This housing roofs a robot's left wheel well, closes the upper halves of the swing arm's bearings, stops the arm and anchors its spring. Datum: x outward from mid-wheel, y backward from the raised axle, z up from the chassis walls' top. Millimetres.

- Walls, 2 thick: inner faces x −11 and 31.8, y 38, and in front y −42 from x −11 to 9.7; open in front from x 9.7 outward.
- Screw bosses, 2.9: (−17, 25), (9.5, 44), (37.8, −20).
- Pivot at y −59.1, z 0: 28 collar in a wall at x 6.7 to 9.7, 7 stub in the outer wall.
- Arm raised: wheel top z 32; gear case top z 17, x 10 to 27.
- Arm 28° down: lever end, radius 4, at x 27 to 29, y −46.8, z 20.6.
- Spring: 8 diameter; hook crown (22.8, 28.2, 24); pulls 18.5 N forward.
- Drop switch: 2.2 screw at (14.3, −36.2), lug top z 23.
- Cover above: z 36.

Wheel load reaches 35 N. Yearly: 50,000.

So many functions meet here that a moulding is the sensible form; ABS is stiff enough for 35 N. The roof and most walls are 2 mm thick. The roof's inside lies at z 33.5, 1.5 mm over the raised wheel, and its top at 35.5 stays under the cover.

Half-round seats, 28.3 and 7.3 mm across, close over the arm's collar and stub with 0.3 mm of play. A rib hangs from the roof to z 17 directly above the axle, so the wheel's load goes up into it, less the 7.5 N that the spring bears (18.5 × 24 / 59.1): 27.5 N. The rib stands 14.2 mm outward of mid-wheel, so the arm also tilts. Moments about the stub, 32.8 mm outward of mid-wheel and 24.6 mm from the collar, give (35 × 32.8 − 27.5 × 18.6) / 24.6: the collar lifts its seat with 26 N. A second rib, at y −42.9, catches the lever when the arm has dropped 28°.

The spring hooks into a 2.4 mm thick shelf at the back. A window in the roof above the shelf lets the hook be reached, and lets the mould form the shelf from above. A boss hangs down to the drop switch's lug. Three outside ears rest on the chassis bosses, each with a 3.2 mm hole. From x 9.7 outward the front stays open for the arm.

CAD program (CadQuery, mm):

```python
"""Left wheel housing. The brief's datum lies at (112.5, 0, 38) here; the axes point the same ways."""

import math
import cadquery as cq


def polar(r, angle, at=(0, 0)):
    return at[0] + r * math.cos(math.radians(angle)), at[1] + r * math.sin(math.radians(angle))


WALL, DEEP_DRAFT = 2, 0.6  # upright walls lean by the draft
CLEAR = 3.2  # for 2.9 mm thread-forming screws
SMALL_BOSS = 4.6
SMALL_PILOT = 1.7
SWITCH_LUG = 7.5
MODULE = 0.8
PINION_T = 10
STEP_T = 38
OUTPUT_T = 42
STAGE = MODULE * (PINION_T + STEP_T) / 2
ARM = 2 * STAGE + MODULE * (PINION_T + OUTPUT_T) / 2
CASE_H = 17
CASE_RADII = (15, 18.5, 20)
COLLAR_D = 28
STUB_D = 7
WHEEL_D = 70
TRACK = 225
CASE_X, PIVOT_Z, LEVER, DROP = TRACK / 2 + 10, 38, 24, 28
ARM_DIP = math.degrees(math.asin((PIVOT_Z - WHEEL_D / 2) / ARM))
PIVOT_Y = -ARM * math.cos(math.radians(ARM_DIP))
WELL_X0, WELL_X1, WELL_Y0, WELL_Y1, HOUSING_TOP = 101.5, 144.3, -42, 38, 73.5
HOUSING_SCREWS = [(95.5, 25), (122, 44), (150.3, -20)]
HOOK, DROP_HOOK = (polar(LEVER, 90 - ARM_DIP - turn, (PIVOT_Y, PIVOT_Z)) for turn in (0, DROP))
SPRING_X, SPRING_ANCHOR, DROP_SWITCH = 135.3, (25, HOOK[1]), (126.8, DROP_HOOK[0] + 3.1, 57)


def block(x0, x1, y0, y1, a, b, draft=DEEP_DRAFT):
    """A rectangular block from height a to b, true at a and narrowing toward b."""
    base = cq.Workplane("XY", origin=((x0 + x1) / 2, (y0 + y1) / 2, a)).rect(x1 - x0, y1 - y0)
    return base.extrude(b - a, taper=draft) if draft else base.extrude(b - a)


def turned(profile, at):
    """A profile of (radius, height) turned about an upright axis."""
    return cq.Workplane("XZ", origin=(*at, 0)).polyline(profile).close().revolve(360, (0, 0), (0, 1))


def pivot_seats():
    """Split seats for a wheel arm's collar and stub, with 0.3 of play."""
    collar = cq.Workplane("YZ", origin=(CASE_X - 4, PIVOT_Y, PIVOT_Z)).circle((COLLAR_D + 0.3) / 2).extrude(5)
    stub = cq.Workplane("YZ", origin=(WELL_X1 - 1, PIVOT_Y, PIVOT_Z)).circle((STUB_D + 0.3) / 2).extrude(WALL + 1.3)
    return collar, stub


def housing_form():
    back = WELL_Y1 + WALL
    return (
        block(WELL_X0 - WALL, WELL_X1 + WALL, WELL_Y0 - WALL, back, PIVOT_Z, HOUSING_TOP)
        .union(block(CASE_X - 3.3, WELL_X1 + WALL, PIVOT_Y - 6, back, PIVOT_Z, HOUSING_TOP))
        .union(block(CASE_X - 3.3, CASE_X - 0.3, PIVOT_Y - 18, back, PIVOT_Z, HOUSING_TOP))
    )


def spring_window():
    """The opening in the roof through which the spring is hooked into its shelf."""
    foot = SPRING_ANCHOR[1] + 1.2
    grow = (HOUSING_TOP - foot) * math.tan(math.radians(DEEP_DRAFT))
    return block(
        SPRING_X - 4.5 - grow, SPRING_X + 4.5 + grow,
        SPRING_ANCHOR[0] - 0.5 - grow, WELL_Y1 - 0.3 + grow,
        HOUSING_TOP, foot,
    )


roof = HOUSING_TOP - WALL
housing = housing_form()

# screw lugs
for (x, y), (wall_x, wall_y) in zip(HOUSING_SCREWS, [(WELL_X0, 25), (122, WELL_Y1), (WELL_X1, -20)]):
    length = math.dist((x, y), (wall_x, wall_y)) + 7
    angle = math.degrees(math.atan2(wall_y - y, wall_x - x))
    lug = (
        cq.Workplane("XY", origin=((x + wall_x) / 2, (y + wall_y) / 2, PIVOT_Z))
        .slot2D(length, 7, angle)
        .extrude(WALL)
    )
    housing = housing.union(lug)

# wheel well, open at the front
well = block(WELL_X0, WELL_X1, WELL_Y0, WELL_Y1, PIVOT_Z, roof).union(
    block(CASE_X - 0.4, WELL_X1, -90, WELL_Y1, PIVOT_Z, roof)
)
housing = housing.cut(well)
for seat in pivot_seats():
    housing = housing.cut(seat)

housing = housing.union(
    block(CASE_X + 3, CASE_X + 5.4, -8, 8, roof, WHEEL_D / 2 + CASE_RADII[2] - 0.03)
)  # the arm bears on this
housing = housing.union(
    block(CASE_X + CASE_H + 0.2, WELL_X1 + 0.5, DROP_HOOK[0] + 3.9, DROP_HOOK[0] + 6.3, roof, DROP_HOOK[1] - 1.5)
)  # and its lever meets this

# spring shelf
housing = housing.union(
    block(SPRING_X - 4, SPRING_X + 4, SPRING_ANCHOR[0], WELL_Y1 + 0.5, SPRING_ANCHOR[1] - 1.2, SPRING_ANCHOR[1] + 1.2, 0)
)
housing = housing.cut(
    cq.Workplane("XY", origin=(SPRING_X, SPRING_ANCHOR[0] + 3.7, SPRING_ANCHOR[1] - 2)).circle(2.4 / 2).extrude(4)
)
housing = housing.cut(spring_window())

# switch boss, with its lead-in and pilot hole
spot = (DROP_SWITCH[0], DROP_SWITCH[1] + SWITCH_LUG)
top, depth = DROP_SWITCH[2] + 4, 10
foot_r = (SMALL_BOSS + 0.02 * (roof - top)) / 2
top_r = foot_r - (roof - top) * math.tan(math.radians(DEEP_DRAFT))
housing = housing.union(turned([(0, top), (top_r, top), (foot_r, roof), (0, roof)], spot))
bore = [
    (0, top),
    (SMALL_PILOT / 2 + 0.3, top),
    (SMALL_PILOT / 2, top + 0.3),
    (SMALL_PILOT / 2 - depth / 100, top + depth),
    (0, top + depth),
]
housing = housing.cut(turned(bore, spot))

housing = housing.cut(
    cq.Workplane("XY", origin=(0, 0, PIVOT_Z)).pushPoints(HOUSING_SCREWS).circle(CLEAR / 2).extrude(WALL)
)

result = housing
```
